A grab handle of 12 mm round bar stands on the painted steel nose of an outdoor robot. Each end of the bar meets the plate squarely and is pulled on by an M6 screw from inside the hull. I want a seat between bar and plate.

The seat must locate the bar's end and keep it 2 mm off the plate. It must also spread the load, so that the bar's edge doesn't cut the paint. People lift the machine's front by this handle with up to 600 N. That is 300 N a leg, acting 36 mm out from the plate and across the screw. Rain, mud and hands reach it every day. Two go on each machine, so 200 a year.

The lift tips each leg with about 300 × 36 = 10,800 N mm. A bar standing directly on the plate would press its own edge, 6 mm from the screw, into the paint. The force there is about 10,800 / 6 = 1,800 N. A 23 mm foot hardly lessens it, as the bar stands in it with play and still tips about its own edge. But that edge then bears on the foot's steel floor, which spreads the force and passes it to the paint through a flat face.

The foot is a turned disc 8 mm high. A cup of 12.5 mm diameter and 6 mm depth takes the 12 mm bar with 0.25 mm of play all round and locates it. The 2 mm floor is clamped between bar and plate, and a 6.6 mm hole lets the M6 screw through.

Stainless 304 needs no coating for hands to wear off, and polishes well. A 1 mm chamfer takes the sharp edge off the outer rim.

The model, in build123d:

```python
"""Handle foot."""

from build123d import *

HANDLE_D = 12
FOOT_D, FOOT_H = 23, 8
FOOT_FLOOR = 2
CLEAR = {2.5: 2.9, 3: 3.4, 4: 4.5, 5: 5.5, 6: 6.6, 8: 9, 10: 11}
UP = (Align.CENTER, Align.CENTER, Align.MIN)
FOOT_CUP = HANDLE_D + 0.5

with BuildPart() as foot:
    Cylinder(FOOT_D / 2, FOOT_H, align=UP)
    chamfer(foot.edges().sort_by(Axis.Z)[-1], 1)
    with Locations((0, 0, FOOT_H)):
        CounterBoreHole(CLEAR[6] / 2, FOOT_CUP / 2, FOOT_H - FOOT_FLOOR)

result = foot.part
```
